Motor electronics sit under the back half of a vacuum pump's base, and this part encloses them and gives their heat to a fan's air. With x and y from the pump's axis and depths from the base's ledge, it meets M4 threads at (±63, 28), a 66 mm core, a step at y = 8 and a 19 mm lug at 60 degrees, from 61 mm outwards and 6 mm deep; it carries a board 17 mm down on M3 screws at (±48, 20) and (-20, 60), a cable elbow 12 mm wide and 7.4 mm high with a 10 mm stud at (-20, 47), a 10.4 x 7 mm fan plug at (-41, 29) and the cooler's M8 screw at (0, 62.5), 37 mm down. Stored on its cooler, the 6.1 kg pump rests about half its weight there; the outline is limited to 160 mm round and 145 mm across flats, for 2,000 pumps a year.

Fins, bosses and a deep hollow would take long to mill, so at 2,000 a year the case is die-cast. A380 fills thin walls well and conducts heat. The walls are 2.5 mm at the rim, with 1.5 degrees of draft outside and 2 degrees inside. The 23 fins run along the pull, so they need no slides.

The floor's underside is 29.5 mm down. That leaves 7.5 mm above the cooler for the 7.4 mm elbow, and a rib beside the elbow limits how far it can turn. Only a 17.5 mm foot goes on down to the cooler. It carries 6.1 x 9.81 / 2 = 30 N and is backed by a boss inside for the M8 thread.

Three pillars, 10 mm high, hold the board. The bosses for the case screws join the end walls. Core and step get 1 mm of clearance, and the lug 1 mm that its notch's draft narrows to 0.7 mm at the sides, so only the rim has to meet the base. Screw and cable holes are drilled after casting; the fan plug's window is cast.

CAD program (FreeCAD, mm):

```python
"""Drive case, hanging down from the base's ledge at z = -24; z = 0 is 24 mm above that ledge."""

import math
import FreeCAD as App
import Part
from FreeCAD import Vector

BARREL = 160
FLATS = 145
PURGE_ANGLE = 60
BOTTOM = -61
LEDGE = -24
CORE = 66
STEP_Y = 8
NOTCH_R = 10
LUG_WIDE = 19
LUG_FROM = 61
LUG_END = -30
STUD_HOLE = 10.2
CASE_FLOOR, CASE_WALL, CASE_GAP, FIN, DRAFT = -53.5, 2.5, 1, 2.5, 1.5
FOOT, FOOT_Y, FOOT_TAP = 17.5, 62.5, 12
CASE_SCREWS = [(-63, 28), (63, 28)]
BOARD_Z = -41
BOARD_TAP = 8
BOARD_SCREWS = [(-48, 20), (48, 20), (-20, 60)]
CABLE_HOLE = (-20, 47)
FAN_SOCKET = (-41, 29)
FAN_PLUG = (10.4, 7)
CASE_HOLES = [(CASE_SCREWS, 4.5), ([CABLE_HOLE], STUD_HOLE)]
RIB_AT, RIB_H, PEG_AT, PEG_H = (-22.5, 60.5), 7, (-15, 65), 4
SUMP, SUMP_DEEP = (127, 65), 6  # angle and radius of its centre
PITCH = {3: 0.5, 4: 0.7, 5: 0.8, 6: 1, 8: 1.25}
UP, DOWN = Vector(0, 0, 1), Vector(0, 0, -1)


def drill_depth(d, deep):
    return deep + 2 * PITCH[d]


def turned(x, y, angle):
    """A place at (x, y), turned about Z."""
    return App.Placement(Vector(x, y, 0), App.Rotation(UP, angle))


def polar(angle, radius):
    """A place at a radius from the axis, with its x pointing outwards."""
    a = math.radians(angle)
    return turned(radius * math.cos(a), radius * math.sin(a), angle)


def outline_wire(arcs, z, inset=0):
    """Closed wire of tangent arcs (x, y, radius, from, to), joined by lines."""
    points = []
    for x, y, r, start, end in arcs:
        r -= math.copysign(inset, end - start)  # hollow arcs run clockwise and grow
        angles = [math.radians(a) for a in (start, (start + end) / 2, end)]
        points.append([Vector(x + r * math.cos(a), y + r * math.sin(a), z) for a in angles])
    edges = []
    for n, (start, middle, end) in enumerate(points):
        edges.append(Part.Arc(start, middle, end).toShape())
        following = points[(n + 1) % len(points)][0]
        if end.distanceToPoint(following) > 1e-5:
            edges.append(Part.makeLine(end, following))
    return Part.Wire(edges)


def tapered(arcs, z, height, taper, place=None):
    """The outline drawn at z and extruded by height, narrowing with the taper."""
    inset = abs(height) * math.tan(math.radians(taper))
    wires = [outline_wire(arcs, z), outline_wire(arcs, z + height, inset)]
    solid = Part.makeLoft(wires, True, True)
    if place is not None:
        solid = solid.transformed(place.toMatrix())
    return solid


def fillet_bottom(solid, z, radius):
    return solid.makeFillet(radius, [e for e in solid.Edges if e.CenterOfMass.z < z + 0.01])


def rounded_rectangle(length, width, r, x=0, y=0):
    dx, dy = length / 2 - r, width / 2 - r
    return [
        (x + dx, y - dy, r, -90, 0),
        (x + dx, y + dy, r, 0, 90),
        (x - dx, y + dy, r, 90, 180),
        (x - dx, y - dy, r, 180, 270),
    ]


def slot(x, y, between, width, angle=0):
    dx = between / 2 * math.cos(math.radians(angle))
    dy = between / 2 * math.sin(math.radians(angle))
    return [
        (x + dx, y + dy, width / 2, angle - 90, angle + 90),
        (x - dx, y - dy, width / 2, angle + 90, angle + 270),
    ]


def lug_outline(room=0):
    """Outline of the base's lug about its own centre, with room round it for the case's notch."""
    return rounded_rectangle(BARREL - 2 * (LUG_FROM - room), LUG_WIDE + 2 * room, 2)


def case_outline(inset=0):
    corner = 6.5
    r, outer = corner - inset, BARREL / 2 - FIN
    # centres of the outer corners
    side = FLATS / 2 - FIN - corner
    low = STEP_Y + CASE_GAP + corner
    high = math.sqrt((outer - corner) ** 2 - side ** 2)
    a = math.degrees(math.atan2(high, side))
    # centres of the corners beside the core
    notch_y = STEP_Y + CASE_GAP + NOTCH_R
    notch_x = math.sqrt((CORE / 2 + CASE_GAP + NOTCH_R) ** 2 - notch_y ** 2)
    b = math.degrees(math.atan2(notch_y, notch_x))
    return [
        (side, low, r, -90, 0),
        (side, high, r, 0, a),
        (0, 0, outer - inset, a, 90 - a),
        (high, side, r, 90 - a, 90),
        (-high, side, r, 90, 90 + a),
        (0, 0, outer - inset, 90 + a, 180 - a),
        (-side, high, r, 180 - a, 180),
        (-side, low, r, 180, 270),
        (-notch_x, notch_y, NOTCH_R - inset, 270, 360 - b),
        (0, 0, CORE / 2 + CASE_GAP + inset, 180 - b, b),
        (notch_x, notch_y, NOTCH_R - inset, 180 + b, 270),
    ]


def case_fins():
    """(place, width) of each fin, round the back and both ends."""
    fins = [(turned(0, FLATS / 2, 90), 16)]
    for side in (-1, 1):
        fins += [(turned(side * x, FLATS / 2, 90), 5) for x in (14.5, 24)]
        fins += [(polar(90 + side * (25.5 + 6.5 * n), BARREL / 2 - 0.3), 4.5) for n in range(7)]
        fins += [(turned(side * FLATS / 2, y, 90 - side * 90), 4.5) for y in (18, 26)]
    return fins


def case_hollow():
    floor = CASE_FLOOR + CASE_WALL
    hollow = tapered(case_outline(CASE_WALL), LEDGE, floor - LEDGE, DRAFT + 0.5)
    hollow = fillet_bottom(hollow, floor, 1)
    sump = tapered(rounded_rectangle(14, 19, 4), floor, -SUMP_DEEP, 10, polar(*SUMP))
    # window for the fan's plug
    window = tapered(
        rounded_rectangle(FAN_PLUG[0] + 2, FAN_PLUG[1] + 2, 1, *FAN_SOCKET), floor, -CASE_WALL, 6
    )
    lug = tapered(
        lug_outline(CASE_GAP), LEDGE, LUG_END - LEDGE - CASE_GAP, 3, polar(PURGE_ANGLE, BARREL / 2)
    )
    hollow = hollow.multiFuse([sump, window, lug]).removeSplitter()

    bosses = []
    for x, y in CASE_SCREWS:  # screw bosses, tied to the end walls
        boss = slot(math.copysign(FLATS / 2, x), y, FLATS - 2 * abs(x), 10)
        bosses.append(tapered(boss, floor, LEDGE - floor, DRAFT + 0.5))
    for x, y in BOARD_SCREWS:
        bosses.append(Part.makeCone(3.7, 3.1, BOARD_Z - floor, Vector(x, y, floor)))
    bosses.append(Part.makeCone(7, 6.5, 7.5, Vector(0, FOOT_Y, floor)))
    return hollow.cut(bosses)


def case_casting():
    deep = LEDGE - CASE_FLOOR
    case = tapered(case_outline(), LEDGE, -deep, DRAFT)
    parts = []
    for place, wide in case_fins():
        fin = rounded_rectangle(FIN + 2, wide, 1.2, -(FIN + 2) / 2)
        parts.append(tapered(fin, LEDGE, -deep, DRAFT, place))
    parts.append(tapered(rounded_rectangle(19, 24, 6), CASE_FLOOR, -SUMP_DEEP, 10, polar(*SUMP)))
    # it guards the cable's elbow and keeps it from turning
    rib = tapered(slot(*RIB_AT, 14 - 3.4, 3.4, 90), CASE_FLOOR, -RIB_H, 3)
    parts.append(fillet_bottom(rib, CASE_FLOOR - RIB_H, 1))
    parts.append(Part.makeCone(2.6, 2.2, PEG_H, Vector(*PEG_AT, CASE_FLOOR), DOWN))
    case = case.multiFuse(parts).removeSplitter()
    case = case.cut(case_hollow())
    foot = Vector(0, FOOT_Y, BOTTOM)
    case = case.fuse(Part.makeCone(FOOT / 2 - 0.3, FOOT / 2, CASE_FLOOR - BOTTOM, foot))
    case = case.removeSplitter()
    return case.cut(Part.makeCone(3.2, 2.6, drill_depth(8, FOOT_TAP), foot))


foot = Vector(0, FOOT_Y, BOTTOM)
holes = [
    Part.makeCylinder(4, FOOT_TAP, foot).fuse(
        Part.makeCylinder(3.4, drill_depth(8, FOOT_TAP), foot)
    )
]
for x, y in BOARD_SCREWS:
    holes.append(Part.makeCylinder(1.5, BOARD_TAP, Vector(x, y, BOARD_Z), DOWN))
for places, d in CASE_HOLES:
    for x, y in places:
        holes.append(Part.makeCylinder(d / 2, -BOTTOM, Vector(x, y, 0), DOWN))

result = case_casting().cut(holes).removeSplitter()
Part.show(result)
```
